A drone's battery is changed through an opening in its belly, and this door closes it. The opening runs from 257 to 468 mm behind the nose and is 49 mm wide with 6 mm corners; the belly there is curved across and rises from 72 to 62 mm below the pod's split plane. On the centre line, at 261 and 464 mm, two blocks with M3 threads stand behind the opening. The battery hangs from a tray and never rests on the door, which carries only about 2 N of air load at 18 m/s, but is taken off by hand at every battery change, outdoors. The yearly need is 150.

The door must continue a doubly curved belly and fit its opening closely, yet it carries almost nothing. I print it in solid ASA, which stands sunlight, and paint it. That needs no forming tool or trimming jig.

It is 48.2 × 210.2 mm with 5.6 mm corners, so a 0.4 mm gap runs all round. The 1.2 mm wall follows the belly's curve, which stiffens it. Towards the long sides the belly is steep, and a wall cut off straight there would end in a tall, thin edge. I trim those edges to 1.6 mm high.

Two 3.4 mm holes, square to the skin, take M3 thumb screws, so the door comes off without tools. It prints standing on its rear end.

The part in FreeCAD (millimetres):

```python
"""Battery door."""

import math

import FreeCAD as App
import Part
from FreeCAD import Vector

POD = [(0, 68, 46, 72), (150, 68, 46, 72), (230, 65, 45, 72), (300, 56, 42, 71), (360, 45, 38, 69), (425, 36, 33, 66), (480, 31, 28, 61), (550, 27, 23, 40), (650, 23, 19, 23), (710, 22, 18, 18), (760, 22, 18, 18)]
NOSE, TAIL = 150, 22  # lengths over which the ends close
NOSE_FULL = (2.3, 2, 2.2)
FULL = {1: 2.3, -1: 2.8}  # 2 is an ellipse
SHELL, DRAFT = 1.2, 2
PLY = 3
CENTRE_FRAME = 252
REAR_FRAME = 470
DOOR, DOOR_HALF, DOOR_CORNER, DOOR_GAP, DOOR_BLOCK = (257, 468), 24.5, 6, 0.4, (12, 10, 8)
M3_CLEAR = 3.4


def tan(angle):
    return math.tan(math.radians(angle))


def sin(angle):
    return math.sin(math.radians(angle))


def cos(angle):
    return math.cos(math.radians(angle))


def between(rows, at):
    """The row at that place, on curves that pass through the given rows and never overshoot them."""
    steps = [b[0] - a[0] for a, b in zip(rows, rows[1:])]
    rates = [[(v - u) / h for u, v in zip(a, b)] for a, b, h in zip(rows, rows[1:], steps)]
    slopes = [rates[0], *([2 * p * q / (p + q) if p * q > 0 else 0 for p, q in zip(a, b)] for a, b in zip(rates, rates[1:])), rates[-1]]
    k = min(max(sum(r[0] <= at for r in rows) - 1, 0), len(steps) - 1)
    t, h = (at - rows[k][0]) / steps[k], steps[k]
    return [(1 + 2 * t) * (1 - t) ** 2 * a + t * (1 - t) ** 2 * h * p + t * t * (3 - 2 * t) * b + t * t * (t - 1) * h * q for a, b, p, q in zip(rows[k], rows[k + 1], slopes[k], slopes[k + 1])][1:]


def evenly(points, count):
    """So many points at even steps along a fine polyline."""
    run = [0]
    for a, b in zip(points, points[1:]):
        run.append(run[-1] + (b - a).Length)
    spots, i = [points[0]], 0
    for k in range(1, count - 1):
        s = run[-1] * k / (count - 1)
        while run[i + 1] <= s:
            i += 1
        spots.append(points[i] + (points[i + 1] - points[i]) * ((s - run[i]) / (run[i + 1] - run[i])))
    return [*spots, points[-1]]


def pod_size(station, side, wall=0.0):
    """Half width and height of the pod's upper (1) or lower (-1) half at that station, by wall inside its skin."""
    row, ahead = between(POD, station), between(POD, station + 1)
    sizes = []
    for k in (0, 1 if side > 0 else 2):
        front = max(1 - (max(NOSE - station, 0) / (NOSE - wall)) ** NOSE_FULL[k], 0) ** (1 / NOSE_FULL[k])
        rear = math.sqrt(max(1 - (max(station - POD[-1][0] + TAIL, 0) / (TAIL - wall)) ** 2, 0))
        sizes.append((row[k] - wall * math.hypot(1, ahead[k] - row[k])) * front * rear)
    return sizes


def pod_point(half, high, side, turn):
    """A point of a half section, from turn 0 at its right rim to 180 at its left."""
    rise = abs(sin(turn)) ** (2 / FULL[side]) if 0 < turn < 180 else 0
    return (half - tan(DRAFT) * high * rise) * math.copysign(abs(cos(turn)) ** (2 / FULL[side]), cos(turn)), side * high * rise


def pod_flank(station, z, wall=0.0):
    """How far out the pod's side lies at that station and height."""
    side = 1 if z >= 0 else -1
    half, high = pod_size(station, side, wall)
    return (half - tan(DRAFT) * abs(z)) * max(1 - (abs(z) / high) ** FULL[side], 0) ** (1 / FULL[side])


def pod_height(station, x, side, wall=0.0):
    """How high the pod's top, or how low its belly, lies at that station and distance from the centre."""
    low, high = 0, pod_size(station, side, wall)[1]
    for _ in range(24):
        middle = (low + high) / 2
        low, high = (middle, high) if pod_flank(station, side * middle, wall) > abs(x) else (low, middle)
    return side * low


def pod_section(station, side, wall, count=17):
    half, high = pod_size(station, side, wall)
    return evenly([Vector(x, -station, z) for x, z in (pod_point(half, high, side, k * 0.75) for k in range(241))], count)


def pod_half(side, wall=0.0):
    """The bare pod and boom above or below the parting plane, or the room in them."""
    first, last = wall + 0.15, POD[-1][0] - wall - 0.3
    fine = [first + (last - first) * (1 - cos(k * 0.25)) / 2 for k in range(721)]
    outline = [Vector(s, 1.6 * pod_size(s, 1, wall)[0], 0) for s in fine]
    wires = []
    for place in evenly(outline, 66):
        points = pod_section(place.x, side, wall)
        past = 0.12 * pod_size(place.x, side, wall)[1] * (1 + wall / 4)
        ends = [p + Vector(math.copysign(past * tan(DRAFT), p.x), 0, -side * past) for p in (points[0], points[-1])]
        top = Part.BSplineCurve()
        top.interpolate(Points=[ends[0], *points, ends[1]], Parameters=[-0.7, *(float(k) for k in range(17)), 16.7])
        wires.append(Part.Wire([top.toShape(), Part.makeLine(ends[1], ends[0])]))
    return Part.makeLoft(wires, True, False, False, 8)


RIGHT = Vector(1, 0, 0)
DOOR_SCREWS = (CENTRE_FRAME + PLY + DOOR_BLOCK[1] / 2 + 1, REAR_FRAME - DOOR_BLOCK[1] / 2 - 1)


def spot(x, station, z):
    return Vector(x, -station, z)


def rod(start, way, diameter, length):
    return Part.makeCylinder(diameter / 2, length, start, way)


def belly(station, wall=0.0):
    """A place on the belly's centre line, and the way out of the pod there."""
    a, b = (spot(0, s, -pod_size(s, -1, wall)[1]) for s in (station - 1, station + 1))
    way = RIGHT.cross(b - a)
    return (a + b) * 0.5, way * (1 / way.Length)


width, length = 2 * (DOOR_HALF - DOOR_GAP), DOOR[1] - DOOR[0] - 2 * DOOR_GAP
door = Part.makeBox(width, length, 60, spot(-width / 2, DOOR[1] - DOOR_GAP, -90))
corners = [e for e in door.Edges if e.BoundBox.ZLength > 59]
door = door.makeFillet(DOOR_CORNER - DOOR_GAP, corners)
door = door.common(pod_half(-1))
door = door.cut(pod_half(-1, SHELL))

# blunts its long edges where the belly is steep
points = [spot(-DOOR_HALF, s, pod_height(s, DOOR_HALF - DOOR_GAP, -1) + 1.6) for s in range(DOOR[0] - 2, DOOR[1] + 10, 11)]
rim = Part.BSplineCurve()
rim.interpolate(points)
start, end = points[0], points[-1]
sides = Part.makePolygon([end, Vector(end.x, end.y, 0), Vector(start.x, start.y, 0), start])
above = Part.Face(Part.Wire([rim.toShape(), *sides.Edges]))
door = door.cut(above.extrude(Vector(2 * DOOR_HALF, 0, 0)))

for s in DOOR_SCREWS:
    place, way = belly(s)
    door = door.cut(rod(place - way * 4, way, M3_CLEAR, 8))

result = door
Part.show(result)
```
